- Covers the hopper of a desktop disc loader, and is opened by hand to fill it.
- Datum: the hinge axis, x forward, z up, y from the middle.
- Hinge: two 4 mm steel pins, from |y| 47 to 71. They turn in cheeks that stand outside |y| 66.
- Shut, it drops into a well about 152 wide whose front edge is at x 203, and rests on two pads at x 177 to 187, |y| 71 to 75, z −25.
- Under it: 120 mm discs about x 133, up to z −11, and three posts 14 across on a 68 mm radius, tops at z −3.5.
- Open, it must stay up by itself at 103°. The deck offers a stop across the full width between the cheeks, at x 1.5, z −16.
- It stores three loose rods, 109 long and 12 across, each with a channel 5.2 wide.
- A 60 × 116 label goes inside.
- 3,000 a year, indoors.

A lid that stays open needs a stop behind its hinge. The top runs on as a tongue 16 mm past the axis. At 103° the weight lies behind the hinge, and the tongue bears on the deck over its whole width, so no small lug takes a knock.

It is moulded in ABS with a 2.5 mm top and a 2.1 mm skirt. Each pin is pressed into two lugs, 13 mm apart, so it can't tilt; slides in the mould form their holes. The lugs stay inside |y| 66, and the rear corners are cut away for the cheeks.

The skirt is 150 mm wide, which leaves about 1 mm a side in the well. In front the top swells into a visor 12 mm beyond the skirt, for the fingers.

The rods go behind the discs. Each channel presses over two pairs of blades, 1.2 mm thick and 5.5 mm over their faces, so they grip by bending. A flat, slightly raised pad carries the label.

The part in FreeCAD (millimetres):

```python
"""Lid, as it lies when shut. The origin is on the floor under the discs' axis, so the hinge axis is at x -133, z 203.5."""

import FreeCAD as App
import Part
from FreeCAD import Vector
from math import atan, atan2, cos, degrees, radians, sin, sqrt, tan

WALL = 2.5
LEAST_DRAFT = 0.6
WALL_R = WALL / 2
SIDES = (1, -1)
HALF_W = 97.5
SHOULDER = (-125, 194, 1300)  # crest x, crest z, radius
CROWN = (-45, 213, 1130)  # the same for the top of the shut lid
RECESS = 4
NOTCH_HALF = 66
HINGE_X = -133
HINGE_Z = 203.5
LID_HALF = 75
LID_CORNER_X = 60
LID_FRONT_X = 69
LID_CORNER_R = 10
LID_REAR_X, TONGUE_X, LUG_T, LUG_R, SKIRT_T, SKIRT_DRAFT = -125.6, -149, 4.5, 4.5, 2.1, 1
BRIM, BRIM_R, BRIM_END_X, VISOR_X = 2.5, 2, -110, 81  # the top overhangs the skirt, swells into a visor in front, and runs out toward the hinge
HINGE_PIN, HINGE_PIN_Y, LUG_ROOT, LUG_PITCH, LUG_TAIL_X = (4, 24), 47, 3.6, 13, -147
LID_PAD_H = 0.5
CLIP_X, CLIP_Y, CLIP_W, CLIP_H, CLIP_T, CLIP_GRIP = (-116, -101.5, -87), (3, 43), 9, 8, 1.2, 0.15
LABEL_X = -30
LABEL_SIZE = (60, 116)
LABEL_GAP = 0.3
COLLAR_Z = 169.3
ROD_SLOT = 5.2
PRESS = 0.04


def slope(angle):
    return tan(radians(angle))


def polar(radius, angle, about=(0, 0)):
    return (about[0] + radius * cos(radians(angle)), about[1] + radius * sin(radians(angle)))


def height(arc, x):
    """z of a long top curve at x."""
    return arc[1] - arc[2] + sqrt(arc[2] ** 2 - (x - arc[0]) ** 2)


def under(arc, drop=0.0):
    """All that lies under a long top curve, lowered by drop."""
    return Part.makeCylinder(arc[2] - drop, 300, Vector(arc[0], -150, arc[1] - arc[2]), Vector(0, 1, 0))


def middle(edge):
    """The point halfway along an edge."""
    return edge.valueAt((edge.FirstParameter + edge.LastParameter) / 2)


def rib(x0, x1, y0, y1, root, tip, draft=LEAST_DRAFT):
    """An upright rib or pocket with these sizes at its tip, growing toward its root."""
    (x0, x1), (y0, y1), more = sorted((x0, x1)), sorted((y0, y1)), abs(root - tip) * slope(draft)
    low, high = (more, 0) if root < tip else (0, more)
    # the wedge narrows along y, so it is drawn lying down and then stood up
    wedge = Part.makeWedge(x0 - low, min(root, tip), -y1 - low, -y1 - high, x0 - high,
                           x1 + low, max(root, tip), -y0 + low, -y0 + high, x1 + high)
    return wedge.rotated(Vector(0, 0, 0), Vector(1, 0, 0), 90)


def outline(points):
    """A closed polygon in side view (x, z)."""
    return Part.makePolygon([Vector(x, 0, z) for x, z in [*points, points[0]]])


def across(wire, y0, y1):
    """A side view (x, z), carried from y0 to y1."""
    return Part.Face(wire).extrude(Vector(0, y1 - y0, 0)).translated(Vector(0, y0, 0))


def bowed_plan(corner, front_x, radius, rear, z, more=0.0):
    """A plan outline at z with a bowed front and rounded front corners, the front grown by more.
    The rear points are those at +y, from front to back."""
    corner_x, half = corner
    bow = (half ** 2 + (front_x - corner_x) ** 2) / (2 * (front_x - corner_x))
    bow_x = front_x - bow
    round_x, round_y = bow_x + sqrt((bow - radius) ** 2 - (half - radius) ** 2), half - radius
    turn = degrees(atan2(round_y, round_x - bow_x))
    a = polar(bow + more, turn, (bow_x, 0))
    b = polar(radius + more, (turn + 90) / 2, (round_x, round_y))
    c = (round_x, half + more)

    def at(p, side=1):
        return Vector(p[0], side * p[1], z)

    side = [c, *rear]
    edges = Part.makePolygon([at(p) for p in side] + [at(p, -1) for p in side[::-1]]).Edges
    edges.append(Part.Arc(at(c, -1), at(b, -1), at(a, -1)).toShape())
    edges.append(Part.Arc(at(a, -1), Vector(front_x + more, 0, z), at(a)).toShape())
    edges.append(Part.Arc(at(a), at(b), at(c)).toShape())
    return Part.Wire(edges)


def lid_plan(grow, rear_x, z, more=0.0):
    """The lid's outline with its bowed front, grown all round."""
    half, corner = LID_HALF + grow, LID_CORNER_X + grow
    return bowed_plan((corner, half), LID_FRONT_X + grow, LID_CORNER_R + grow, [(rear_x - more, half + more)], z, more)


def skirt(grow, draft):
    """The lid's outline, grown so much at the deck's crest, and narrowing upward by draft."""
    low, top = COLLAR_Z + draft, CROWN[1] + 5
    grow += (SHOULDER[1] - RECESS - low) * slope(draft)
    rear_x = TONGUE_X - 20 - draft
    return Part.makeLoft([lid_plan(grow, rear_x, low), lid_plan(grow, rear_x, top, -(top - low) * slope(draft))], True, True)


def lid_room(grow):
    """The room inside the lid, grown into its walls."""
    room = skirt(grow - SKIRT_T, SKIRT_DRAFT).common(under(CROWN, WALL - grow)).removeSplitter().Solids[0]
    rim = [e for e in room.Edges if middle(e).z > HINGE_Z - 3 and middle(e).x > TONGUE_X]
    return room.makeFillet(WALL_R + grow, rim)


LUG_Y = (NOTCH_HALF - 0.3 - LUG_T, NOTCH_HALF - 0.3)


def cheek_notches():
    """The lid's rear corners give way to the cheeks, and its skirt slants away from them."""
    top, low = HINGE_Z - LUG_R - 0.2, SHOULDER[1] - RECESS - 2
    slant = across(outline([(LID_REAR_X - 1, top), (LID_REAR_X - 0.2, top), (LID_REAR_X + 2.4, low), (LID_REAR_X - 1, low)]), -HALF_W, HALF_W)
    return [slant, *(rib(TONGUE_X - 20, LID_REAR_X - 0.4, s * (LUG_Y[1] + 0.3), s * HALF_W, COLLAR_Z, CROWN[1] + 2) for s in SIDES)]


def rod_clip(x, y, side):
    """A springy blade with a lead-in; each rod's channel presses over two pairs of them."""
    face, tip = x + side * (ROD_SLOT / 2 + CLIP_GRIP), height(CROWN, x) - WALL - CLIP_H
    lead = outline([(face - side * 0.5, tip - 0.1), (face + side * 0.3, tip - 0.1), (face + side * 0.3, tip + 1.8)])
    blade = rib(face - side * CLIP_T, face, y - CLIP_W / 2, y + CLIP_W / 2, CROWN[1] + 2, tip)
    return blade.cut(across(lead, y - CLIP_W, y + CLIP_W))


def label_seat():
    """The label's seat, lying along the crown at LABEL_X."""
    length, width = LABEL_SIZE[0] + 2 * LABEL_GAP, LABEL_SIZE[1] + 2 * LABEL_GAP
    seat = Part.makeBox(length, width, 1.5, Vector(-length / 2, -width / 2, 0))
    lean = degrees(atan((LABEL_X - CROWN[0]) / CROWN[2]))
    seat = seat.rotated(Vector(0, 0, 0), Vector(0, 1, 0), lean)
    return seat.translated(Vector(LABEL_X, 0, height(CROWN, LABEL_X) - WALL - 0.6))


def make_lid():
    top = CROWN[1] + 2

    plan = bowed_plan((LID_CORNER_X + BRIM, LID_HALF + BRIM), VISOR_X, LID_CORNER_R + BRIM,
                      [(BRIM_END_X, LID_HALF + BRIM), (TONGUE_X, LID_HALF - 2)], COLLAR_Z)
    roof = Part.Face(plan).extrude(Vector(0, 0, top - COLLAR_Z))
    roof = roof.common(under(CROWN)).removeSplitter().Solids[0]
    rim = [e for e in roof.Edges if middle(e).z > height(CROWN, middle(e).x) - 1 and middle(e).x > TONGUE_X + 1]
    roof = roof.makeFillet(BRIM_R, rim)

    under_brim = Part.makeBox(VISOR_X - TONGUE_X + 20, 2 * HALF_W, top - COLLAR_Z, Vector(TONGUE_X - 10, -HALF_W, COLLAR_Z))
    under_brim = under_brim.common(under(CROWN, WALL)).cut(skirt(0, -SKIRT_DRAFT)).removeSplitter().Solids[0]
    front = Part.Vertex(LID_FRONT_X, 0, top)
    nearest = min(under_brim.Edges, key=lambda e: e.distToShape(front)[0])
    under_brim = under_brim.makeFillet(WALL_R, [nearest])  # runs on along both sides

    hinge = (HINGE_X, HINGE_Z)
    heel, mid, toe = (Vector(x, 0, z) for x, z in (polar(LUG_R, a, hinge) for a in (245, 257.5, 270)))
    lug = Part.makePolygon([toe,
                            Vector(LID_REAR_X + LUG_ROOT, 0, HINGE_Z - LUG_R),
                            Vector(LID_REAR_X + LUG_ROOT, 0, top),
                            Vector(LUG_TAIL_X, 0, top),
                            Vector(LUG_TAIL_X, 0, HINGE_Z + 2.5),
                            Vector(LUG_TAIL_X + 2, 0, HINGE_Z + 0.5),
                            heel])
    lug = Part.Wire(lug.Edges + [Part.Arc(heel, mid, toe).toShape()])

    inside = []
    for s in SIDES:
        for inward in (0, LUG_PITCH):
            y0, y1 = s * (LUG_Y[0] + 0.2 - inward), s * (LUG_Y[1] - 0.15 - inward)
            inside.append(across(lug, 0, s * HALF_W).common(rib(TONGUE_X, LID_REAR_X + LUG_ROOT, y0, y1, top, HINGE_Z - LUG_R)))
        inside.append(rib(LID_REAR_X + 0.3, LID_REAR_X + LUG_ROOT, s * (LUG_Y[0] + 0.2), s * HALF_W, top, SHOULDER[1] - 10))
        inside.extend(rod_clip(x, y, s) for x in CLIP_X for y in CLIP_Y)
    inside.append(label_seat())
    inside = inside[0].multiFuse(inside[1:]).removeSplitter()
    inside = inside.common(lid_room(SKIRT_T / 2))

    lid = roof.cut([under_brim, lid_room(0)])
    lid = lid.fuse(inside.common(roof)).removeSplitter()
    lid = lid.cut([*cheek_notches(), under(SHOULDER, RECESS - LID_PAD_H)])
    lid = lid.cut([Part.makeCylinder((HINGE_PIN[0] - PRESS) / 2, NOTCH_HALF - HINGE_PIN_Y,
                                     Vector(HINGE_X, s * HINGE_PIN_Y, HINGE_Z), Vector(0, s, 0)) for s in SIDES])
    return lid.removeSplitter()


result = make_lid()
Part.show(result)
```
